Hose water must stay out of the wiring space at the back of a servo motor, which this part closes. The housing's rear face is 84.8 mm wide and runs from 42.4 below the shaft axis to 48.5 above, with both lower corners relieved to 28.8 from the centre lines. A 10 mm shaft end turns 4.5 mm beyond that face. M3 screws sit at (±36.7, -24.7), (-36.7, 24.7) and (36.7, 26.7). A sponge gasket 1.5 thick lies between, inside the screws, and wants squeezing by a third; the opening within the housing is 78 mm wide. Production is 3,000 a year.

A sponge gasket seals only at the right squeeze, and screw torque can't set that. So the cover has four solid feet, 1 mm high, round its screw holes. They land on the housing and leave the 1.5 mm sponge at 1.0.

I die-cast it in A380, to size with its holes, so it needs no machining. The plate is 2 mm thick and set in from the housing's edge, 1 mm at the top and about 0.5 at the sides. A round crown, 75 across and ending 8.5 mm from the plate's front, gives the shaft end 3 mm of clearance and stiffens the plate between its screws. In front a lip 76.8 across and 2.3 deep enters the opening and keeps the gasket in place during fitting. Short walls have 3 degrees of draft.

The part in OpenSCAD (millimetres):

```openscad
/*
Rear cover.

The origin is on the shaft axis at the plate's front, 1 mm behind the housing's rear face.
Z runs to the rear, Y up, and X to the right as seen from behind.
*/

$fn = 192;

LEAD_IN = 0.5;
SHORT_DRAFT = 3;
CAST_R = 1.5;
M3_CLEARANCE = 3.4;
BODY = 85.9;
RELIEF = 29.3;
RELIEF_R = 5.5;
LOBE_R = 4;
PAD_TOP = 48.5;
PAD_R = 2;
COVER_INSET = 1;
COVER_T = 2;
CROWN_D = 75;
CROWN_H = 8.5;
CROWN_R = 3;
COVER_LIP_D = 76.8;
COVER_LIP_H = 2.3;
COVER_X = 36.7;
COVER_Y = 24.7;
COVER_KEYED_Y = COVER_Y + 2;  // the upper screw at +X is out of pattern, so that the cover goes on one way only
COVER_HOLES = [[COVER_X, COVER_KEYED_Y], [-COVER_X, COVER_Y], [-COVER_X, -COVER_Y], [COVER_X, -COVER_Y]];
// the cover is screwed down on four feet, which squeeze its gasket by a third
FOOT_D = 4.6;
FOOT_RUN = 2;
FOOT_H = 1;

ARC_STEPS = 24;
lean = tan(SHORT_DRAFT);
eps = 0.01;

function polar(radius, angle) = radius * [cos(angle), sin(angle)];

function arc(centre, radius, start, end) =
    [for (i = [0:ARC_STEPS]) centre + polar(radius, start + (end - start) * i / ARC_STEPS)];

// The rounded top of a drafted wall that stands at x = r on z = start.
function rounded_top(r, start, end, radius) =
    arc([r - (end - radius - start) * lean - radius / cos(SHORT_DRAFT), end - radius],
        radius, SHORT_DRAFT, 90);

function both_sides(right) = [
    each right,
    for (i = [len(right) - 1:-1:0]) [-right[i].x, right[i].y, right[i].z]
];

// The square with relieved lower corners, as (x, y, radius), anticlockwise; its upper half runs at full width.
function body_corners(inset) =
    let (half = BODY / 2 - inset, relief = RELIEF - inset)
    both_sides([
        [relief, -half, LOBE_R - inset],
        [relief, -relief, RELIEF_R + inset],
        [half, -relief, LOBE_R - inset],
        [half, PAD_TOP - inset, PAD_R]
    ]);

// The points of an outline with rounded square corners, moved outwards by grow.
function rounded_outline(corners, grow = 0) =
    let (n = len(corners))
    [for (i = [0:n - 1])
        let (
            before = corners[(i + n - 1) % n],
            corner = corners[i],
            after = corners[(i + 1) % n],
            a = [sign(corner.x - before.x), sign(corner.y - before.y)],
            b = [sign(after.x - corner.x), sign(after.y - corner.y)],
            turn = a.x * b.y - a.y * b.x,
            centre = [corner.x, corner.y] + corner.z * (b - a),
            start = atan2(a.y, a.x) - 90
        )
        each arc(centre, turn * corner.z + grow, start, start + turn * 90)
    ];

module plate() {
    corners = body_corners(COVER_INSET);
    levels = [[0, 0], each rounded_top(0, 0, COVER_T, COVER_T / 2)];
    n = len(rounded_outline(corners));
    last = (len(levels) - 1) * n;
    polyhedron(
        points = [for (l = levels) for (p = rounded_outline(corners, l[0])) [p.x, p.y, l[1]]],
        faces = [
            [for (i = [0:n - 1]) i],
            for (k = [0:n:last - n]) for (i = [0:n - 1])
                let (j = (i + 1) % n)
                each [[k + i, k + n + i, k + n + j], [k + i, k + n + j, k + j]],
            [for (i = [n - 1:-1:0]) last + i]
        ],
        convexity = 4
    );
}

module crown_and_lip() {
    lip_r = COVER_LIP_D / 2 - COVER_LIP_H * lean;
    root_r = COVER_T / 2;
    rotate_extrude()
        polygon([
            [0, -COVER_LIP_H],
            [lip_r - LEAD_IN, -COVER_LIP_H],
            [lip_r + LEAD_IN * sin(SHORT_DRAFT), -COVER_LIP_H + LEAD_IN * cos(SHORT_DRAFT)],
            [COVER_LIP_D / 2, 0],
            each arc([CROWN_D / 2 - root_r * lean + root_r / cos(SHORT_DRAFT), COVER_T + root_r],
                     root_r, 270, 180 + SHORT_DRAFT),
            each rounded_top(CROWN_D / 2, COVER_T, CROWN_H, CROWN_R),
            [0, CROWN_H]
        ]);
}

module foot(side) {
    hull()
        for (x = [0, FOOT_RUN])
            translate([side * x, 0, -FOOT_H])
                cylinder(h = FOOT_H + eps, r1 = FOOT_D / 2 - FOOT_H * lean, r2 = FOOT_D / 2 + eps * lean);
}

// A screw hole, narrowest at the plate's front.
module screw_hole() {
    hole = M3_CLEARANCE / 2;
    front = FOOT_H + eps;
    rear = COVER_T + eps;
    rotate_extrude()
        polygon([
            [0, -front],
            [hole + front * lean, -front],
            [hole, 0],
            [hole + rear * lean, rear],
            [0, rear]
        ]);
}

// A plate with a round crown behind it; in front its four feet, and a lip that locates the gasket.
module rear_cover_skin() {
    difference() {
        union() {
            plate();
            crown_and_lip();
            for (p = COVER_HOLES)
                translate(p) foot(sign(p.x));
        }
        for (p = COVER_HOLES)
            translate(p) screw_hole();
    }
}

module rear_cover_core() {
    r = CROWN_D / 2 - COVER_T;
    top = CROWN_H - COVER_T;
    rotate_extrude()
        polygon([
            [0, -COVER_LIP_H - eps],
            [r + eps * lean, -COVER_LIP_H - eps],
            each rounded_top(r, -COVER_LIP_H, top, CAST_R),
            [0, top]
        ]);
}

difference() {
    rear_cover_skin();
    rear_cover_core();
}
```
